- Floor pad of a screw-down outrigger that parks and levels an optical table.
- It hangs on a threaded stem. Datum: the underside of the stem's 56 mm shoulder, which rests on the pad.
- Below the shoulder a 16 mm spigot runs down 23 mm. It has a groove for a standard 16 x 1 mm shaft circlip, 18.3 to 19.4 mm below the shoulder.
- The stem turns under load while the pad stays still on the floor. The pad must not drop off when the stem is raised.
- Load: up to 3.6 kN straight down, if one foot carries the whole front end.
- Concrete or painted workshop floors, and people's toes nearby.
- Twelve a year.

People will walk into this, and the stem must turn in it without scrubbing the floor. I make a plain disc, 150 mm across and 26 mm high, turned from a sawn slug of S235 and painted yellow so that it is seen. Its top edge is rounded at 8 mm and the top slopes slightly outward.

A 16.2 mm bore takes the spigot. From below, a recess 32 mm across and 8 mm deep gives the circlip and its pliers room. That leaves 18 mm of steel between shoulder and clip, 0.3 mm less than the groove's distance, so the pad turns freely and still hangs on. The spigot ends 3 mm above the floor.

At 3.6 kN the shoulder presses on the disc with 1.6 MPa, low enough to turn under load with a little grease. The floor sees 3600 / 15,500 = 0.23 MPa.

CAD program (build123d, mm):

```python
"""Foot. z = 0 is its underside, on the floor; the stem's shoulder, the brief's datum, rests on its top at z = 26."""

from build123d import *

UP = (0, 0, 1)
FOOT_D = 150
FOOT_H = 26
DOME_D = 56
STEM_SPIGOT = 16
FOOT_RECESS = 8


def sketch(points, radius=0, corners=None):
    """A polygon; radius rounds the numbered corners, or all of them."""
    with BuildSketch() as outline:
        with BuildLine():
            Polyline(*points, close=True)
        make_face()
        if radius:
            fillet([outline.vertices().sort_by_distance((*points[k], 0))[0] for k in corners or range(len(points))], radius)
    return outline.sketch


def rod(points, d, length, way=UP, mode=Mode.ADD):
    """Round stock from each point along the way."""
    with Locations(*[Plane(p, z_dir=way) for p in points]):
        Cylinder(d / 2, length, align=(Align.CENTER, Align.CENTER, Align.MIN), mode=mode)


def drill(points, d, depth, way=UP):
    rod(points, d, depth, way, Mode.SUBTRACT)


with BuildPart() as foot:
    revolve(Plane.XZ * sketch([(0, 0), (FOOT_D / 2 - 3, 0), (FOOT_D / 2, 3), (FOOT_D / 2, FOOT_H - 3), (DOME_D / 2 + 4, FOOT_H), (0, FOOT_H)], 8, (3,)), Axis.Z)
    drill([(0, 0)], STEM_SPIGOT + 0.2, FOOT_H)
    drill([(0, 0)], 32, FOOT_RECESS)

result = foot.part
```
